Closes the foot of a model yacht's mast and stands on the floor of its socket.
- Mast: aluminium tube, 11 mm outside, 10 mm bore.
- Socket: 11.3 mm wide at its floor, with a 2.5 mm drain at the centre that leads to the sea. Afloat, the floor lies 46 mm under the waterline.
- The mast is lifted out after each outing and may lean about 2° in the socket.
- Thrust: about 175 N downward.
- Water that gets into the mast has to run out through this piece.
- Salt water.
- 60 a year.

A thin tube standing on its own edge would cut into the socket, so a full 11 mm cap, 2 mm thick, spreads the thrust. The tube's end presses on it with 175 / 16.5 = 11 MPa, which is little for aluminium.

A spigot 9.8 mm across and 10 mm long is bonded into the bore, with 0.2 mm of play for adhesive. Both ends have a 0.5 mm chamfer: one finds the tube, the other finds the socket and lets the mast lean without riding on a sharp corner.

A 2.55 mm hole runs right through on the axis and meets the socket's drain. Afloat, the mast drains down to the waterline, 46 mm over the socket's floor; the rest runs out where it stands once the boat is lifted from the water.

The piece is turned and drilled from 6061-T6 bar. As aluminium against aluminium it sets up hardly any corrosion with the tube, and it is anodised black.

The part in CadQuery (millimetres):

```python
"""Mast heel, drawn upside down: z = 0 is the end of the tube, with the cap above it and the spigot below."""

import cadquery as cq

MAST_D = 11
SPAR_WALL = 0.5
PLUG_CAP, PLUG_CHAMFER = 2, 0.5
PLUG_DEPTH = 10
PLUG_PLAY = 0.2
PLUG_BORE = 2.55
diameter = MAST_D
bore = PLUG_BORE

spigot = cq.Workplane("XY").circle((diameter - PLUG_PLAY) / 2 - SPAR_WALL).extrude(-PLUG_DEPTH)
plug = (
    cq.Workplane("XY")
    .circle(diameter / 2)
    .extrude(PLUG_CAP)
    .union(spigot)
    .faces("<Z or >Z")
    .edges()
    .chamfer(PLUG_CHAMFER)
)
if bore:
    plug = plug.faces(">Z").workplane(origin=(0, 0, 0)).hole(bore)

result = plug
```
